- One sits on each end of each of a stator's twelve teeth, and the coil is wound over it. 72,000 a year.
- Datum: stack end face; x is the distance from the motor's axis along the tooth.
- Tooth: 14 mm wide from x = 55.6 to 72.7, with a tip 24.6 mm wide on the bore's side; stator bore 107 mm, which must stay clear. A 3.2 mm hole in the yoke at x = 76.3.
- Slot liners 0.25 mm thick stand 2.5 mm out of the stack along the tooth's sides and need backing at both ends of the slot.
- Coil: 1.2 mm wire, 13 turns a layer, four layers. The first layer turns over the tooth in a half circle, its inside 9.87 mm above the datum.
- At one end of the stack two leads leave outward at 8 mm on one side of the tooth's middle and 11.84 mm on the other, and must be held in place.
- Class F heat, 155 °C.

At 72,000 a year and 155 °C this is an injection moulding in PPS with 40% glass, which stays stiff under the pull of the wire.

The middle is a saddle, as wide as the tooth where the liners lap it and round above, so the wire bends on a curve and not on a corner. Its top is at 9.87 mm, where the first layer wants support. It is cored from below to a 1.5 mm wall.

A cheek at the tooth's tip and a post at the yoke, both 15.5 mm high, leave 17.1 mm between them for 13 turns that take up 16.6. The cheek is 22 mm wide, narrower than the iron's tip, so it stays clear of the slot mouths. Beside the post a wall 30 mm wide and 5 mm high backs the liners. Two flared slots in it catch the leads. A peg on the foot enters the yoke's hole and holds the piece until it is wound.

The part in CadQuery (millimetres):

```python
"""Tooth insulator. It stands within the iron's outline. Its cheek and guide wall back the liners' cuffs, and two slots in the wall hold the coil's leads."""

import math
import cadquery as cq

DRAFT = 1
TOOTH_W, TIP_W = 14, 24.6
TIP_X, NECK_X, YOKE_X = 54.2, 55.6, 72.7
PEG_X, PEG_D, PEG_L = 76.3, 3, 3
CUFF = 2.5
WIRE_D = 1.2
ENAMEL = 0.03
WIRE_PITCH = 1.28
WIRE_LAYERS = 4
WIRE_X = 71.7
WIRE_Y = 8
JOG_R = 1.5
JOG_ANGLE = 75
JOG_STRAIGHT = 0.8
JOG = 2 * JOG_R * (1 - math.cos(math.radians(JOG_ANGLE))) + JOG_STRAIGHT * math.sin(math.radians(JOG_ANGLE))
CAP_WALL, CAP_H, CAP_CHEEK_W, CAP_CHEEK_T, CAP_POST_W, CAP_FOOT_X = 1.5, 15.5, 22, 1.8, 10, 79
GUIDE_W, GUIDE_H, GUIDE_FLARE, LEAD_SLOT_W = 30, 5, 8, 1.3


def lean(height, degrees):
    return height * math.tan(math.radians(degrees))


PHASE_LEAD = (WIRE_X + JOG, WIRE_Y)
STAR_LEAD = (WIRE_X + JOG, -WIRE_Y - WIRE_PITCH * (WIRE_LAYERS - 1))


def block(start, end, width, height):
    """A drafted block on the XY plane, from start to end along x."""
    return cq.Workplane("XY").center((start + end) / 2, 0).rect(end - start, width).extrude(height, taper=DRAFT)


CROWN_H = CUFF + WIRE_Y - WIRE_D / 2 - ENAMEL


def vault(inset, start, end):
    """The saddle under a coil's end, along x: as wide as the tooth where the liners lap it, round above, its ends drafted."""
    half = TOOTH_W / 2 - inset
    r = half - 0.1
    spring = CROWN_H - inset - r
    return (
        cq.Workplane("YZ")
        .workplane(offset=start)
        .moveTo(-r, spring)
        .lineTo(-half, 0)
        .lineTo(half, 0)
        .lineTo(r, spring)
        .threePointArc((0, spring + r), (-r, spring))
        .close()
        .extrude(end - start)
        .intersect(block(start, end, 4 * r, CROWN_H + 1))
    )


def crown_core():
    return vault(CAP_WALL, NECK_X + 0.3, YOKE_X - 0.3)


back, tip = YOKE_X + CAP_WALL, NECK_X + (TIP_X - NECK_X) * (CAP_CHEEK_W - TOOTH_W) / (TIP_W - TOOTH_W)
side = [(NECK_X, TOOTH_W / 2), (tip, CAP_CHEEK_W / 2), (tip - CAP_CHEEK_T, CAP_CHEEK_W / 2), (NECK_X - CAP_CHEEK_T, TOOTH_W / 2 - 1)]
cheek = cq.Workplane("XY").polyline(side + [(x, -y) for x, y in side[::-1]]).close().extrude(CAP_H, taper=DRAFT)
cap = vault(0, NECK_X - CAP_WALL / 2, YOKE_X + CAP_WALL / 2).union(cheek)
for start, end, width, height in ((YOKE_X, back, CAP_POST_W, CAP_H), (YOKE_X, back, GUIDE_W, GUIDE_H), (back - 0.5, CAP_FOOT_X, CAP_POST_W - 2, CAP_WALL)):
    cap = cap.union(block(start, end, width, height))

foot, mouth = LEAD_SLOT_W / 2 - lean(1, GUIDE_FLARE), LEAD_SLOT_W / 2 + lean(GUIDE_H - CUFF - 1, GUIDE_FLARE)
for _, y in (PHASE_LEAD, STAR_LEAD):
    slot = (
        cq.Workplane("YZ")
        .workplane(offset=YOKE_X)
        .polyline([(y - foot, CUFF), (y + foot, CUFF), (y + mouth, GUIDE_H), (y - mouth, GUIDE_H)])
        .close()
        .extrude(CAP_WALL)
    )
    cap = cap.cut(slot)

peg = cq.Workplane("YX", origin=(PEG_X, 0, 0)).circle(PEG_D / 2).extrude(PEG_L, taper=DRAFT)
cap = cap.union(peg).cut(crown_core())

result = cap
```
